- Holds a toy pellet unit on a tilting head and guides 6 mm pellets into it. Two a year, one shape for left and right.
- Datum: pellet port's centre in plan, y to the rear; heights from the platform's top.
- Unit: 24 wide, 23 high, 100 mm long, front at y = −27, underside at 6.5. Its 7 mm port is on top. It slides in from the front and must be locked from the head's outer side.
- Platform holes: M3 on the centreline at y = −6, 24 and 46.
- A 1.5 mm steel plate covers the platform from y = −12 to 30.
- Another mount lies under the unit ahead of y = −14.
- Bin: 3 mm walls, inside 24 wide, y = −26 to 84. A turning disc's bumps reach forward to y = 2.6; a motor behind it needs leads from below.
- Tilt: 15° down to 35° up. Load: 25 N from above.

Funnel, sleeve and clamp in one piece would need a complicated mould; for two pieces, sintered PA12 gives them directly.

The front and side slopes fall 35° to a 7 mm port. With the head 15° down, the front slope still keeps 20°. It is hollow underneath, with walls 1.2 to 1.4 mm thick. Behind the disc, a 5 mm rim gives the bin's walls a gluing edge, and a 4 mm hole passes the motor's leads.

The unit slides in with 0.2 mm a side, past chamfered edges, to a stop at its rear. Two pairs of legs join the sleeve's base to the floor. Between them, a jaw 8 mm wide hangs on each side, 1 mm clear of the base. One small screw pulls the outer jaw against the unit; having two jaws makes the part fit both sides.

The base is recessed 1.5 mm over the steel plate and takes three M3 inserts from below, spread over 52 mm.

The part in CadQuery (millimetres):

```python
"""Hopper floor. The hopper's floor and funnel, on a sleeve that stands on the platform. The port's centre is at y = -9 here, and the platform's top at z = 5. The pellet unit slides in from the front to a stop,
and the outer jaw is screwed against it; there are two jaws so that one shape serves both sides."""

import math
import cadquery as cq

TURRET_PLY = 5
HOPPER_PLY = 3
STRIP = 1.5
INSERT_D = 4
TAPPING_CLEAR, TAPPING_PILOT = 2.4, 1.8  # 2.2 mm screw for plastics
PRINT_FIT = 0.2  # a side
TRUNNION_D = 42
GUN_W = 24
GUN_H = 23
GUN_Y = (-36, 64)
GUN_Z = TURRET_PLY + STRIP + TURRET_PLY
FEED_Y, FEED_D = -9, 7  # the unit's port, for 6 mm pellets
HOPPER_W = 30
HOPPER_L = 116
HOPPER_Y = -38
HOPPER_IN_W = HOPPER_W - 2 * HOPPER_PLY
HOPPER_IN_Y = (HOPPER_Y + HOPPER_PLY, HOPPER_Y + HOPPER_L - HOPPER_PLY)
FLOOR_T, FLOOR_GAP, FLOOR_RIM, SKIN, FLOOR_HOLE = 1.5, 0.5, 5, 1.2, (70, 4)  # the hopper's floor; its hole is for the stirrer's leads
HOPPER_Z = GUN_Z + GUN_H + FLOOR_GAP + FLOOR_T
SLEEVE_LEGS, SLEEVE_JAW, SLEEVE_SLIT, SLEEVE_WINDOW, SLEEVE_STOP = ((-21, -12), (33, 42)), (24, 32), 1, (16, 20, 3), (12, 2, 4)  # round the unit
SLEEVE_SCREW_Y, JAW_SCREW_Z = (-15, 15, 37), 8.5
FUNNEL_Z = 2
FUNNEL_SLOPE = 35
STIRRER_T = 1.5
STIRRER_GAP = 0.4
BUMP_H = 1
STIRRER_Y = FEED_Y + FEED_D / 2 + 0.1  # its face; the bumps pass a pellet that has entered the port
SIDES = (1, -1)


def span(x, y, z):
    """A block between limits."""
    return cq.Workplane("XY").box(abs(x[1] - x[0]), abs(y[1] - y[0]), abs(z[1] - z[0])).translate(
        (sum(x) / 2, sum(y) / 2, sum(z) / 2))


JAW_SCREW_Y = sum(SLEEVE_JAW) / 2

(front, rear), outer, inner, seat = HOPPER_IN_Y, HOPPER_W / 2, HOPPER_IN_W / 2, GUN_W / 2 + PRINT_FIT
under, base, throat, rise = HOPPER_Z - FLOOR_T, seat - SLEEVE_SLIT, FEED_D / 2, math.tan(math.radians(FUNNEL_SLOPE))
lip, mouth, end = FEED_Y - throat, HOPPER_Z + FUNNEL_Z, STIRRER_Y - BUMP_H - STIRRER_GAP
brim = mouth + (lip - front) * rise

floor = span((-outer, outer), HOPPER_IN_Y, (under, HOPPER_Z))
# funnel: the front slope
floor = floor.union(
    cq.Workplane("YZ")
    .polyline([(front, HOPPER_Z), (end, HOPPER_Z), (end, mouth), (lip, mouth), (front, brim)]).close()
    .extrude(inner, both=True)
)
# and the side slopes
slope = (
    cq.Workplane("XZ", origin=(0, end, 0))
    .polyline([(throat, mouth), (inner, mouth), (inner, mouth + (inner - throat) * rise)]).close()
    .extrude(end - front)
)
floor = floor.union(slope).union(slope.mirror("YZ"))
# hollow from below
floor = floor.cut(
    cq.Workplane("YZ")
    .polyline([(front + SKIN, under), (lip - 2 * SKIN, under), (lip - 2 * SKIN, mouth), (front + SKIN, brim - 3 * SKIN * rise)]).close()
    .extrude(inner - SKIN, both=True)
)

rim = STIRRER_Y + STIRRER_T + PRINT_FIT  # the walls are glued to it
floor = floor.union(span((-inner, inner), (rim, rear), (HOPPER_Z, HOPPER_Z + FLOOR_RIM)))
floor = floor.cut(span((SKIN - inner, inner - SKIN), (rim, rear - SKIN), (HOPPER_Z, HOPPER_Z + FLOOR_RIM)))

floor = floor.union(span((-base, base), (SLEEVE_LEGS[0][0], SLEEVE_LEGS[1][1]), (TURRET_PLY, GUN_Z)))
for legs in SLEEVE_LEGS:
    floor = floor.union(span((-outer, outer), legs, (TURRET_PLY, under)))
floor = floor.cut(span((-outer, outer), (front, TRUNNION_D / 2 + 1), (TURRET_PLY, TURRET_PLY + STRIP)))  # over the trunnion plate
floor = floor.cut(span((-seat, seat), HOPPER_IN_Y, (GUN_Z, under)))
floor = floor.edges(cq.selectors.BoxSelector(
    (SKIN - outer, SLEEVE_LEGS[0][0] - 0.05, GUN_Z - 0.1),
    (outer - SKIN, SLEEVE_LEGS[0][0] + 0.05, under - 0.1),
)).chamfer(0.8)  # lead-in

for s in SIDES:
    floor = floor.union(span((s * seat, s * outer), SLEEVE_JAW, (TURRET_PLY + FLOOR_GAP, under)))
floor = floor.union(span((-SLEEVE_STOP[0] / 2, SLEEVE_STOP[0] / 2), (GUN_Y[1], GUN_Y[1] + SLEEVE_STOP[1]), (under - SLEEVE_STOP[2], under)))

window = (
    cq.Workplane("XY", origin=(0, 0, TURRET_PLY))
    .rect(SLEEVE_WINDOW[0], SLEEVE_WINDOW[1])
    .extrude(GUN_Z - TURRET_PLY)
    .edges("|Z").fillet(SLEEVE_WINDOW[2])
)
screws = (
    cq.Workplane("XY", origin=(0, 0, TURRET_PLY))
    .pushPoints([(0, y) for y in SLEEVE_SCREW_Y])
    .circle(INSERT_D / 2)
    .extrude(GUN_Z - TURRET_PLY)
)
floor = floor.cut(window).cut(screws)

ports = (
    cq.Workplane("XY", origin=(0, 0, under))
    .moveTo(0, FEED_Y).circle(throat)
    .moveTo(0, FLOOR_HOLE[0]).circle(FLOOR_HOLE[1] / 2)
    .extrude(mouth - under)
)
floor = floor.cut(ports)

floor = floor.cut(
    cq.Workplane("YZ", origin=(0, JAW_SCREW_Y, JAW_SCREW_Z)).circle(TAPPING_PILOT / 2).extrude(base, both=True)
)
for s in SIDES:
    floor = floor.cut(
        cq.Workplane("YZ", origin=(s * seat, JAW_SCREW_Y, JAW_SCREW_Z)).circle(TAPPING_CLEAR / 2).extrude(s * (outer - seat))
    )

result = floor
```
